In a robot arm's geared joint, a 3 mm gear plate must be held 10 mm above a servo's face, and this part stands between them. From the servo's output axis, with y pointing away from the hinge, the servo is 40 mm wide and reaches from y -13.75 to 44.75, with M2.5 threads at x ±14, y -10 and 41; a 25 mm round bearing housing stands 2.2 mm proud round the axis and must be centred. A gear wheel sweeps past 3 mm above the face up to y -12.75, and a pinion of up to 20.25 mm radius turns above the housing. At rated torque the plate is pushed sideways with 422 N at y -57 and 228 N the other way at y 0, and twice that at peak; it has to stay put to hundredths of a millimetre. 160 are needed a year.

Nothing taller than 3 mm fits under the wheel, yet the plate sits at 10 mm. So the part is an L, milled from 6061: a foot 2.2 mm thick and 38 mm wide over the servo's face, and a 10 mm block from y 21.5 to 45. The foot clears the wheel by 0.8 mm and the block clears the largest pinion by 1.25 mm.

A reamed 25 mm hole in the foot fits round the bearing housing and centres the part.

The plate's pushes turn it about the block. With two dowels at y 26 that is 422 × 83 - 228 × 26 = 29 N m, and 29 mm apart they take 1.0 kN each. At peak it is 58 N m, of which I expect the four screws' friction to hold some 25.

Two M3 threads clamp the plate to the block, and two long M2.5 screws go through both into the servo. Two countersunk ones hold the foot's near end, so all four servo threads share the moment.

The model, in OpenSCAD:

```openscad
// Gear plate spacer. The gear plate is dowelled to its block. Its foot lies round the
// pinion housing, and leads the plate's moment into all four of the servo's screws.
// The origin is on the servo's output axis, 3 mm above the servo's face, which lies at z = -3

$fn = 96;
eps = 0.01;

SHEET = 3;
DRUM_Y = 32;
CHEEK_Y = [42, 46.5];
PINION_HOUSING_L = 4.4;
GEAR_PLATE_X = 19;
GEAR_PLATE_Y = CHEEK_Y[0] - SHEET;

// the gear plate's seat, from the pinion's axis
SPACER_BLOCK = [21.5, 45];
SPACER_DOWELS = [for (x = [-14.5, 14.5]) [x, 26]];
SPACER_SCREWS = [for (x = [-12.5, 12.5]) [x, 33]];

DOWEL_D = 3;
DOWEL_GRIP = 0.02;
LARGE_SERVO = [40, [-13.75, 44.75], [-47, -3]];
LARGE_RECESS = [25, -5.2];
SCREW_D = 2.5;
SCREW_CLEAR_D = 2.9;
TAP_D = 3;
SINK = 2.24;  // of a countersunk head, ISO 10642

PINION_HOUSING_TOP = LARGE_RECESS[1] + PINION_HOUSING_L;
SPACER_Z = [LARGE_SERVO[2][1], PINION_HOUSING_TOP, GEAR_PLATE_Y - DRUM_Y];  // on the servo; the tops of foot and block
SPACER_FOOT_SCREWS = [for (x = [-14, 14]) [x, -10]];
SPACER_THROUGH_SCREWS = [for (x = [-14, 14]) [x, 41]];


module block(x, y, z) {
    translate([x[0], y[0], z[0]])
        cube([x[1] - x[0], y[1] - y[0], z[1] - z[0]]);
}

// Drilled holes from the top face through to the servo's face.
module drill(d, top, spots, sink = 0) {
    for (s = spots) translate([s[0], s[1], 0]) {
        translate([0, 0, SPACER_Z[0] - eps])
            cylinder(h = top - SPACER_Z[0] + 2 * eps, d = d);
        if (sink > 0) {
            depth = (sink - d) / 2;
            translate([0, 0, top - depth])
                cylinder(h = depth + eps, r1 = d / 2, r2 = sink / 2 + eps);
        }
    }
}

module spacer() {
    width = [-GEAR_PLATE_X, GEAR_PLATE_X];
    foot_top = SPACER_Z[1];
    block_top = SPACER_Z[2];

    difference() {
        union() {
            block(width, [LARGE_SERVO[1][0], SPACER_BLOCK[1]], [SPACER_Z[0], foot_top]);
            block(width, SPACER_BLOCK, [SPACER_Z[0], block_top]);
        }
        drill(LARGE_RECESS[0], foot_top, [[0, 0]]);
        drill(SCREW_CLEAR_D, foot_top, SPACER_FOOT_SCREWS, sink = SINK * SCREW_D);
        drill(SCREW_CLEAR_D, block_top, SPACER_THROUGH_SCREWS);
        drill(TAP_D, block_top, SPACER_SCREWS);
        drill(DOWEL_D - DOWEL_GRIP, block_top, SPACER_DOWELS);
    }
}

spacer();
```
